Pilots strap their battery to this floor in the nose of a model glider, and slide it to set the balance. x is measured aft from the nose, y from the centre plane.

- Battery 105 x 34 x 25 mm, 180 g; its front end can lie from x 36 to 73.
- A 20 mm strap, 1.2 mm thick, goes round battery and tray at x 86.
- Two supporting frames, 8 mm thick, at x 119 and 189. Beyond y 22 their ears rise to the tray's top face.
- An upright wall, 3 mm thick, stands on the tray with its inner face at y 18. Its two tabs are 8 mm long, at x 108 and 168.
- A 14 x 14 mm camera must pass down through the tray ahead of x 72.
- Landing shock 10 g.
- Tray thickness is 3 mm, the height by which the frames' ears rise above the seats it lies on.
- 12,000 a year.

A flat floor with many openings is a laser job, and 3 mm plywood is stiff, light and easily glued to the frames.

The tray reaches from x 44 to 196 and is 48 mm wide, so most of the battery overhangs the front frame. With the pack forward, 18 N acts 26.5 mm ahead of that frame. That is 470 N mm on a section 43.7 mm wide at the notches: about 7 MPa.

The notches take the frames' ears with 0.15 mm a side, and lock the tray lengthwise. Slots of 22 x 3 mm lie just outside the battery's flanks, so the strap pulls straight down. Two slots of 8.3 x 3.3 mm take the upright's tabs.

The front is open in a 21 mm wide notch for the camera. A 44 x 24 mm window between the frames saves weight where bending is already falling. The highest stress is still there. Measured to the frames' middles, the rear frame holds the tray down with 18 x 30.5 / 70 = 7.8 N. That makes 360 N mm at x 143, where 24.3 mm of wood is left: about 10 MPa. Three-ply birch stands over 40 MPa along the grain of its faces but only about 10 across it, so the tray must be cut with that grain along x.

CAD program (CadQuery, mm):

```python
"""Battery tray."""

import cadquery as cq

PLAY = 0.1  # openings for ears and tabs are three times this larger, 0.15 a side
LEFT, RIGHT = -1, 1
CAMERA_WAY = 21
CAMERA_NOTCH_X = 72
PLY, FORMER = 3, 8
FORMER_X = (119, 189, 262)
BATTERY_TRAY, BATTERY_SEAT = [(44, 14.5), (68, 24), (196, 24)], 22  # x, half-width; half-width between the formers' ears
BATTERY_WINDOWS = [(155, 44, 24)]  # x, length, width
TAB = 14
BATTERY = (105, 34, 25)
STRAP = (20, 1.2)
STRAP_X = 86
UPRIGHT_Y = 18
UPRIGHT_TAB_X = (108, 168)
UPRIGHT_TAB = 8


def symmetric(half):
    return [*half, *((x, -y) for x, y in reversed(half))]


def tab_slot(thick=FORMER, width=TAB):
    return thick + 3 * PLAY, width + 3 * PLAY


strap_y = (BATTERY[1] + STRAP[1] + 1.8) / 2

# the nose camera passes here
camera_notch = (
    cq.Workplane("XY")
    .box(CAMERA_NOTCH_X, CAMERA_WAY, PLY, centered=(False, True, False))
    .edges("|Z")
    .fillet(2)
)

tray = (
    cq.Workplane("XY")
    .polyline(symmetric(BATTERY_TRAY))
    .close()
    .extrude(PLY)
    .pushPoints([(x, side * (BATTERY_SEAT + TAB / 2)) for x in FORMER_X[:2] for side in (LEFT, RIGHT)])
    .rect(*tab_slot())
    .cutBlind(PLY)
    .pushPoints([(x, UPRIGHT_Y + PLY / 2) for x in UPRIGHT_TAB_X])
    .rect(*reversed(tab_slot(PLY, UPRIGHT_TAB)))
    .cutBlind(PLY)
    .pushPoints([(STRAP_X, side * strap_y) for side in (LEFT, RIGHT)])
    .rect(STRAP[0] + 2, STRAP[1] + 1.8)
    .cutBlind(PLY)
    .cut(camera_notch)
)
for x, length, width in BATTERY_WINDOWS:
    tray = tray.pushPoints([(x, 0)]).slot2D(length, width).cutBlind(PLY)

result = tray
```
